Each end of a hood's gas spring swings on one of these bushes. The spring's eyes are 8 mm wide with a 6.1 mm bore, and its body is 15 mm in diameter. An M4 screw passes through the bush and clamps it against a flat steel face: the machine's left wall at the bottom, a bracket on the hood at the top. With that face as datum, the middle of the eye belongs 11 mm out, so that the spring's body swings clear. The eye must stay free to turn when the screw is tight.

The hood opens by 70 degrees. If someone pushes it against its open stop with 40 N, 430 mm from the hinge, the spring's lever is 19 mm and each pivot takes 40 × 430 / 19 = 900 N across its axis. The air holds xylene and alcohol vapour. Two per slide stainer make 800 a year.

The bush has to be clamped while the eye turns, so its journal is longer than the eye is wide: 8.4 mm against 8 mm. The screw's head then stops on the journal and leaves 0.4 mm of play. The journal is 6 mm in diameter for the 6.1 mm eye, and the bore is 4.2 mm for the M4 screw.

A 7 mm collar sets the eye's middle 11 mm from the face, which leaves 11 − 7.5 = 3.5 mm beside the spring's body. The collar is 11 mm across because the side load tries to tip it over its edge. The screw resists that with 900 × 11 / 5.5 = 1,800 N, and a narrower collar would raise this.

The journal's wall is only 0.9 mm, so bush and screw share the bending. That is to be tested at 900 N. All surfaces are round about one axis, so I turn it from 12 mm bar, in stainless 304 for the vapour.

The part in CadQuery (millimetres):

```python
"""Pivot bush."""

import cadquery as cq

BUSH_BORE, BUSH_COLLAR, BUSH_JOURNAL = 4.2, (11, 7), (6, 8.4)

(collar, thick), (journal, long) = BUSH_COLLAR, BUSH_JOURNAL

result = (
    cq.Workplane("XY")
    .circle(collar / 2)
    .circle(BUSH_BORE / 2)
    .extrude(thick)
    .union(
        cq.Workplane("XY", origin=(0, 0, thick))
        .circle(journal / 2)
        .circle(BUSH_BORE / 2)
        .extrude(long)
    )
)
```
